On top of a wooden toy locomotive's boiler stands a steam dome, which small fingers will grip and twist.

- The boiler is a beech cylinder 48 mm across, lying level.
- It has an upright, flat-bottomed hole at the crown, 28 mm across and 12 mm deep measured from the crown. The hole's rim drops away on both flanks.
- No gap may show round the dome where it meets the barrel.
- It must hold against a 90 N upward pull. If it came off, it would be a choking hazard.
- The chimney's top is 42 mm above the boiler's crown, and the dome should stay lower.
- It is used indoors, chewed and dropped.
- Quantity: 5,000 a year.

The rim of the hole is a curve, so any shoulder on the dome would have to be hollowed to match it. I avoid the shoulder: the dome goes into the hole at its full diameter, 27.9 mm, and the joint closes all round.

It is turned in one piece from beech rod. The foot is 11.5 mm long, which leaves 0.5 mm for glue beneath, and has a 1 mm lead-in. At the flanks the hole is only 12 − 4.5 = 7.5 mm deep. The pressed glue flutes therefore stop 6.5 mm up, where the rim still hides them. That leaves 6 mm of glued length at the shallowest place, 5.5 mm of it fluted. The 44 flutes, each 1.14 mm wide, take 50 mm of the 87.7 mm girth, so I count only the wood between them: (37.5 × 5.5 + 87.7 × 0.5) × 2 MPa ≈ 0.5 kN, against 90 N.

Above the crown a rounded shoulder runs in to an 11 mm button. The whole stands 33.5 mm high, below the chimney's top.

CAD program (FreeCAD, mm):

```python
"""Dome."""

import math
import FreeCAD as App
import Part
from FreeCAD import Vector

EDGE = 1  # the button's top edge is rounded to half of this; the others are broken in the sanding drum
GLUE = 0.1  # play of a glued tenon or peg
GLUE_ROOM = 0.5  # room beyond the end of a tenon
KNURL_DEPTH, KNURL_R, KNURL_PITCH = 0.25, 0.8, 2  # flutes pressed into every tenon and peg, which hold glue and let air out
LEAD_IN = 1  # chamfer of a tenon or peg
SOCKET = 12
DOME_D = 28
DOME_H = 28.5
SHOULDER_H = 11
BUTTON_D = 11
BUTTON_H = 5
FOOT = SOCKET - GLUE_ROOM  # the dome stands in a socket of its own full diameter
DOME_FLUTES = 6.5


def glue_flutes(d):
    """The flutes round a tenon, seen from its end."""
    count = 4 * round(math.pi * d / KNURL_PITCH / 4)
    circle = Part.makeCircle(KNURL_R, Vector(d / 2 - KNURL_DEPTH + KNURL_R, 0, 0))
    flute = Part.Face(Part.Wire([circle]))
    return Part.makeCompound(
        [flute.rotated(Vector(0, 0, 0), Vector(0, 0, 1), (180 + 360 * i) / count) for i in range(count)]
    )


r, button, top = (DOME_D - GLUE) / 2, BUTTON_D / 2, DOME_H + BUTTON_H

# the shoulder's arc leaves the upright side without a kink
shoulder_z = DOME_H - SHOULDER_H
shoulder_r = ((r - button) ** 2 + SHOULDER_H**2) / (2 * (r - button))
half = math.atan2(r - button, SHOULDER_H)
shoulder_mid = Vector(r - shoulder_r * (1 - math.cos(half)), 0, shoulder_z + shoulder_r * math.sin(half))

edge_r = EDGE / 2
edge_in = edge_r * (1 - math.sqrt(0.5))
edge_mid = Vector(button - edge_in, 0, top - edge_in)

side = Part.makePolygon([
    Vector(0, 0, top),
    Vector(0, 0, -FOOT),
    Vector(r - LEAD_IN, 0, -FOOT),
    Vector(r, 0, -FOOT + LEAD_IN),
    Vector(r, 0, shoulder_z),
])
profile = Part.Wire(side.Edges + [
    Part.Arc(Vector(r, 0, shoulder_z), shoulder_mid, Vector(button, 0, DOME_H)).toShape(),
    Part.LineSegment(Vector(button, 0, DOME_H), Vector(button, 0, top - edge_r)).toShape(),
    Part.Arc(Vector(button, 0, top - edge_r), edge_mid, Vector(button - edge_r, 0, top)).toShape(),
    Part.LineSegment(Vector(button - edge_r, 0, top), Vector(0, 0, top)).toShape(),
])
dome = Part.Face(profile).revolve(Vector(0, 0, 0), Vector(0, 0, 1), 360)
flutes = glue_flutes(2 * r).translated(Vector(0, 0, -FOOT)).extrude(Vector(0, 0, DOME_FLUTES))

result = dome.cut(flutes.Solids)
Part.show(result)
```
